When a rack server is drawn out on its slides, this piece locks it at full extension until a finger frees it. It sits in a channel rail fixed to the server's side, 19.6 mm wide inside and 4.8 mm deep from web to lip edge. Two 3.1 mm holes in the web, 11 mm apart on the channel's middle line, are there to hold it. A fixed lug on the rack's slide, 6 mm high and 8 mm long, reaches 1 mm inside the plane of the lips. As the server comes forward, the lug travels rearward along the channel toward those holes; it must pass onto the catch by itself and then be held both ways. Someone may pull with 100 N, and one side may take it all. Nothing may stand outside the lips. Two per server make 40,000 a year, and the same piece must fit left and right.

Locking by itself and releasing by finger calls for a spring, and a single leaf can be spring, ramp and lock at once. I stamp it from 0.8 mm stainless spring strip, 14 mm wide, with inside bend radii of four thicknesses so that the hard strip does not crack.

From its riveted foot the leaf rises 4 mm over 30 mm, then runs level with the lips. Its nose dips 1.3 mm, so the lug, only 1 mm deep, meets a ramp and not an edge. The lug presses the leaf down and drops into a window of 10 x 7 mm. The leaf ahead of the window is left plain for the finger.

A 100 N pull acts 4 mm above the foot, and 400 N·mm on a 14 x 0.8 mm section gives about 270 MPa. The pull also pushes along the leaf and bows it outward, deeper onto the lug. That may double the stress, which hard spring strip still bears. The shape is symmetrical about its middle line, so it fits both sides.

CAD program (CadQuery, mm):

```python
"""Rail catch. At full extension the lug of the rack's member rides up the nose and drops into the window; a finger ahead of the window frees it.

Drawn in its place on the server's right side: x runs outward from the server's middle, with the inside of the channel's web at 218.7
and the lip edges at 223.5; y runs rearward from the server's front; z = 0 is the channel's middle line.
"""

import cadquery as cq

T = 1  # body sheet, and its inside bend radius
WIDTH = 437
OUTER = WIDTH / 2 - T
RIVET_D = 3.1
RAIL_T = 1.2
RAIL_LIP = 6
LEAF_T = 0.8
LEAF_W = 14
LEAF_Y = (338, 412, 436)
LEAF_WINDOW = (365, 10, 7)
LEAF_RIVET_Y = (419, 430)


def folded(points, length, t=T, r=T):
    """Sheet folded along a middle line, with the inside radius r."""
    line = [cq.Vector(*point) for point in points]
    lefts = [cq.Vector(a.y - b.y, b.x - a.x).normalized() for a, b in zip(line, line[1:])]
    turns = list(zip(lefts[:1] + lefts, lefts + lefts[-1:]))
    left, right = (
        [p + (a + b) * (s * t / 2 / (1 + a.dot(b))) for p, (a, b) in zip(line, turns)]
        for s in (1, -1)
    )
    sheet = (
        cq.Workplane("XY", origin=(0, 0, -length / 2))
        .polyline(left + right[::-1])
        .close()
        .extrude(length)
    )
    for k, (a, b) in list(enumerate(turns))[1:-1]:
        radii = (r, r + t) if a.cross(b).z > 0 else (r + t, r)
        for corner, radius in zip((left[k], right[k]), radii):
            nearest = cq.selectors.NearestToPointSelector((corner.x, corner.y, 0))
            sheet = sheet.edges("|Z").edges(nearest).fillet(radius)
    return sheet


t, (nose, root, end), (window_y, length, width) = LEAF_T, LEAF_Y, LEAF_WINDOW
low, high = OUTER + RAIL_T + t / 2, OUTER + RAIL_LIP - t / 2

leaf = folded(
    [(low, end), (low, root), (high, root - 30), (high, nose + 8), (high - 1.3, nose)],
    LEAF_W,
    t,
    4 * t,
)
window = (
    cq.Workplane("XY", origin=(high, window_y, 0))
    .box(2 * t, length, width)
    .edges("|X")
    .fillet(0.8)
)
rivet_holes = (
    cq.Workplane("YZ", origin=(OUTER, 0, 0))
    .pushPoints([(y, 0) for y in LEAF_RIVET_Y])
    .circle(RIVET_D / 2)
    .extrude(RAIL_LIP)
)

result = leaf.cut(window).cut(rivet_holes)
```
